This one keeps a swinging crank on its pivot, without pinching it. Take the top face of the fixed journal as datum. The journal is 7.87 mm across, and a 4.83 mm threaded stud stands 9 mm out of it. A 10-32 lock nut, 6.35 mm high and 9.5 mm across flats, clamps your part hard against that face. The crank's upper face lies 2.08 mm below datum and must keep 0.08 mm of float. Its hub is 19 mm across. A bronze bush, 11.15 mm outside, stands 1.75 mm out of the crank round the journal and turns with it. The crank swings about 18 degrees, all shift, with only hand oiling. Allow for 150 a year.

Clamped on the journal but reaching down to the crank, the washer becomes a shallow cap. Its recess is 2 mm deep, so when the floor is tight on the journal the rim stops 0.08 mm above the crank. That depth alone sets the float, however hard the nut is pulled.

The recess is 12 mm across and clears the turning bush by 0.4 mm all round and 0.3 mm above.

The stud leaves 9 mm for washer and nut. With 2.5 mm of metal over the recess, the nut's 6.35 mm is fully on the stud. The whole washer is 4.5 mm high and 19.05 mm across, like the hub, which gives the rim a broad face to hold the crank flat.

It rubs on a steel crank with little oil, so I choose phosphor bronze. It is turned from rod and faced on both sides. The bore is 5.1 mm, free on the stud.

The model, in CadQuery:

```python
"""Pivot washer, nut side up. Z = 0 is the rim's face, toward the crank; the datum, the journal's top face, meets the recess floor at Z = 2."""

import cadquery as cq

INCH = 25.4
MOUTH = 0.3  # chamfer on the two outer edges
HUB_D = 3 / 4 * INCH
WASHER_H = 4.5
WASHER_BORE = 5.1
RECESS_D, RECESS_DEPTH = 12, 2  # in the washer, for the bush's free end


washer = (
    cq.Workplane("XY")
    .circle(HUB_D / 2)
    .extrude(WASHER_H)
    .edges("%CIRCLE")
    .chamfer(MOUTH)
    .faces("<Z")
    .workplane()
    .cboreHole(WASHER_BORE, RECESS_D, RECESS_DEPTH)
)

result = washer
```
